A dark ground is wanted to hold six pale slanted pieces in a row on top of a guitar's bridge. It lies in a pale frame 1 mm thick, whose opening is a parallelogram 6.7 mm wide and about 88 mm long, with ends that lean 4 mm over 6.5 mm of width. The six pieces are 1 mm thick and 4 mm wide; they measure 6.5 mm along the row, and their ends slant at 45 degrees in the same direction as the opening's. Gut strings are tied across the top and rub on it when they are changed, so everything must finish level. The ground is glued down over its whole underside. Twelve a year.

Seven loose dark spacers would have to be lined up one by one, so the ground is a single strip with six windows. It is laser-cut from 1 mm ebony, the same thickness as frame and pale pieces, and all are scraped level together. Ebony is dark right through, where scraping would take the black off stained wood.

The strip is 6.5 mm wide and 88 mm long, with 0.1 mm for glue against the frame; each window is larger than its piece by the same amount. The windows are centred across the width, which leaves 1.15 mm of wood along both edges to hold the strip together.

Their pitch is 14 mm. Between two pale pieces of 6.5 mm lies about 7.5 mm of dark, so the stripes look nearly even. At the two ends 5 to 6.5 mm of dark remains, close enough to the same rhythm that the row doesn't look cut off.

The part in CadQuery (millimetres):

```python
"""Bridge inlay."""

import cadquery as cq

INLAY = 1
GLUE = 0.1
PIECE_W = 4
LINE = 1
PIECE_L = 6.5
FRAME_L, FRAME_W, BRIDGE_PIECES, BRIDGE_PITCH = 94, 8.5, 6, 14


def rope_piece(length=PIECE_L, grow=0):
    a, b = length / 2, PIECE_W / 2
    outline = (
        cq.Workplane("XY")
        .polyline([(-a - b, -b), (a - b, -b), (a + b, b), (b - a, b)])
        .close()
    )
    if grow:
        outline = outline.offset2D(grow, "intersection")
    return outline.extrude(thickness / 2, both=True)


def with_rope(ground):
    """An ebony ground with a window for each pale slanted piece."""
    window = rope_piece(grow=GLUE).val()
    windows = (
        cq.Workplane("XY")
        .rarray(BRIDGE_PITCH, 1, BRIDGE_PIECES, 1)
        .eachpoint(lambda place: window.moved(place))
    )
    return ground.cut(windows)


def bridge_strip():
    a, b = FRAME_L / 2 - LINE, FRAME_W / 2 - LINE
    return (
        cq.Workplane("XY")
        .polyline([(-a, -b), (a - PIECE_W, -b), (a, b), (PIECE_W - a, b)])
        .close()
        .extrude(thickness / 2, both=True)
    )


thickness = INLAY

result = with_rope(bridge_strip())
```
